A vacuum robot, up to 50 kg, hangs in a chamber floor by this flange and is lowered in by hoist; 150 a year. From the floor's face: 361 mm opening, eight M8 on Ø402, land to Ø470, O-ring 365 x 3.5. The neck seats at -18.5 mm, with a Ø89.8 spigot up to +12, eight M6 on Ø120 and its own O-ring. A Ø142 hub turns at +22, its skirt (radius 55 to 59) reaching down to +17. Six quartz windows, 15 x 3 on 8 x 2 O-rings, pass pairs of beams, 5.4 mm across, at radius/angle 155/163°, 106/163°, 106/233°, 106/17°, 155/17°, 155/-19°; their holders use two M3, 25 mm apart across the radius. Clips need M3 at 113/267°, 117/340°, 145/355°, 145/183°, a bracket at x -119 and -105, y -4. Above is 1e-6 Pa, baked at 80 °C.

Air under the flange pushes it off its seal with 0.101 x 107,500 mm² = 10.9 kN, or 1.4 kN for each M8. Outside the O-ring all is vacuum, so the bolt holes need no seals.

I turn it from 6061 and mill the holes. It weighs about 3.6 l x 2.7 = 10 kg; steel would weigh 28. The rim is Ø424 x 21 mm, with the M8 heads sunk. A Ø360 pilot centres it in the opening, and a Ø190 boss reaches down to the neck. The M6 threads there are blind, so they can't leak.

The O-ring is stretched onto its groove's Ø370 inner wall and stays there while the robot is lowered. Three M10 threads take eye bolts, and later jacking screws.

On top, a moat 10 mm wide and 6 mm deep gives the skirt 3 mm at each side and 2 mm below, as a labyrinth. Each window sits in a recess underneath, on the air side, below a 6 mm sight hole that just passes the beams.

CAD program (CadQuery, mm):

```python
"""Chamber flange. z = 0 seats on the neck."""

import math
import cadquery as cq

PITCH = {3: 0.5, 4: 0.7, 5: 0.8, 6: 1, 10: 1.5}
CLEAR = {3: 3.4, 4: 4.5, 5: 5.5, 6: 6.6, 8: 9}
COUNTERBORE = {3: 6, 4: 8, 5: 10, 8: 14}
HOUSING_H = 443
NECK_H = 56.5
NECK_TOP = HOUSING_H + NECK_H
HEAD_BOLT_R = 60
SPIGOT_D = 90
FLANGE_D, FLANGE_T, FLANGE_TOP, PILOT_D, PILOT_H, BOSS_D = 424, 21, 539, 360, 6, 190
SEAT_Z = FLANGE_TOP - FLANGE_T
UNDER_Z = SEAT_Z - PILOT_H
FLANGE_BOLT_R, FLANGE_BOLTS = 201, 8
CHAMBER_SEAL = (370, 3.5)
MOAT_R, MOAT_W, MOAT_DEPTH = 57, 10, 6
MOAT = (MOAT_R - MOAT_W / 2, MOAT_R + MOAT_W / 2)
PORTS = [(155, 163), (106, 163), (106, 233), (106, 17), (155, 17), (155, -19)]  # radius, angle; the last is a spare
SIGHT_D, SIGHT_RECESS_D = 6, 13
PANE_D, PANE_T, PANE_SEAL = 15, 3, (8, 2)
PANE_SEAT_D, PANE_PLAY = PANE_D + 0.5, 0.1  # the O-ring is squeezed 25%, and about 20 to 30% with pane and groove at their limits
HOLDER_SCREWS = [(0, -12.5), (0, 12.5)]
CLIPS = [(104, 267, 0), (108, 340, 0), (136, 355, 0), (154, 183, 180)]  # radius, angle, turn of the foot
CLIP_SCREW = [(9, 0)]
BRACKET_X = -107
BRACKET_Y = 8
BRACKET_SCREWS = [(-12, -12), (2, -12)]


def polar(r, angle):
    return r * math.cos(math.radians(angle)), r * math.sin(math.radians(angle))


def circle_of(r, count, start=0):
    return [polar(r, start + 360 * k / count) for k in range(count)]


def placed(points, r, angle, turn=0):
    """Points of a pattern that sits at a radius and angle, turned on the spot."""
    cx, cy = polar(r, angle)
    ux, uy = polar(1, angle + turn)
    return [(cx + x * ux - y * uy, cy + x * uy + y * ux) for x, y in points]


def drill(body, points, z, d, depth):
    """Holes from level z: upwards, or downwards if the depth is negative."""
    return body.cut(cq.Workplane("XY", origin=(0, 0, z)).pushPoints(points).circle(d / 2).extrude(depth))


def tap(body, points, z, m, depth):
    """Blind threads from below, with the core drill three pitches deeper."""
    body = drill(body, points, z, m, depth)
    return drill(body, points, z, m - PITCH[m], depth + 3 * PITCH[m])


def counterbore(body, points, z, m, depth, sunk):
    """Screw holes from above."""
    body = drill(body, points, z, CLEAR[m], -depth)
    return drill(body, points, z, COUNTERBORE[m], -sunk)


def section(*corners):
    """Half section of a turned piece, from corners (radius, z) or (radius, z, chamfer)."""
    points = []
    for k, corner in enumerate(corners):
        here = cq.Vector(*corner[:2])
        beside = [cq.Vector(*corners[(k + step) % len(corners)][:2]) for step in (-1, 1)]
        ends = [here + (other - here).normalized() * corner[2] for other in beside] if corner[2:] else [here]
        points += [(end.x, end.y) for end in ends]
    return cq.Workplane("XZ").polyline(points).close()


def gland(seal):
    """Radii and depth of a face groove that squeezes an O-ring by a quarter."""
    bore, cord = seal
    return (bore / 2, bore / 2 + round(1.3 * cord, 1)), round(0.75 * cord, 2)


def face_groove(seal, z, points):
    """Rings to cut upwards from level z."""
    (inner, outer), depth = gland(seal)
    return cq.Workplane("XY", origin=(0, 0, z)).pushPoints(points).circle(outer).circle(inner).extrude(depth)


HEAD_BOLTS = circle_of(HEAD_BOLT_R, 8)
PORT_CENTRES = [polar(r, angle) for r, angle in PORTS]

under, face, top = UNDER_Z - NECK_TOP, SEAT_Z - NECK_TOP, FLANGE_TOP - NECK_TOP
flange = section(
    (SPIGOT_D / 2, 0, 1), (BOSS_D / 2, 0, 0.5), (BOSS_D / 2, under), (PILOT_D / 2, under, 1), (PILOT_D / 2, face),
    (FLANGE_D / 2, face, 0.5), (FLANGE_D / 2, top, 0.5), (MOAT[1], top), (MOAT[1], top - MOAT_DEPTH),
    (MOAT[0], top - MOAT_DEPTH), (MOAT[0], top), (SPIGOT_D / 2, top, 0.5),
).revolve(360, (0, 0, 0), (0, 1, 0))
flange = flange.cut(face_groove(CHAMBER_SEAL, face, [(0, 0)]))
flange = counterbore(flange, circle_of(FLANGE_BOLT_R, FLANGE_BOLTS, 180 / FLANGE_BOLTS), top, 8, FLANGE_T, 9)
flange = drill(flange, circle_of(FLANGE_BOLT_R, 3, 90), top, 10, -FLANGE_T)  # M10, for jacking screws and eye bolts
flange = tap(flange, HEAD_BOLTS, 0, 6, 12)
flange = drill(flange, PORT_CENTRES, top, SIGHT_RECESS_D, -1)
flange = drill(flange, PORT_CENTRES, top, SIGHT_D, under - top)
flange = drill(flange, PORT_CENTRES, under, PANE_SEAT_D, PANE_T + PANE_PLAY)
flange = flange.cut(face_groove(PANE_SEAL, under + PANE_T, PORT_CENTRES))
flange = tap(
    flange,
    [hole for port in PORTS for hole in placed(HOLDER_SCREWS, *port)]
    + [hole for clip in CLIPS for hole in placed(CLIP_SCREW, *clip)]
    + [(BRACKET_X + x, BRACKET_Y + y) for x, y in BRACKET_SCREWS],
    under, 3, 8,
)

result = flange
```
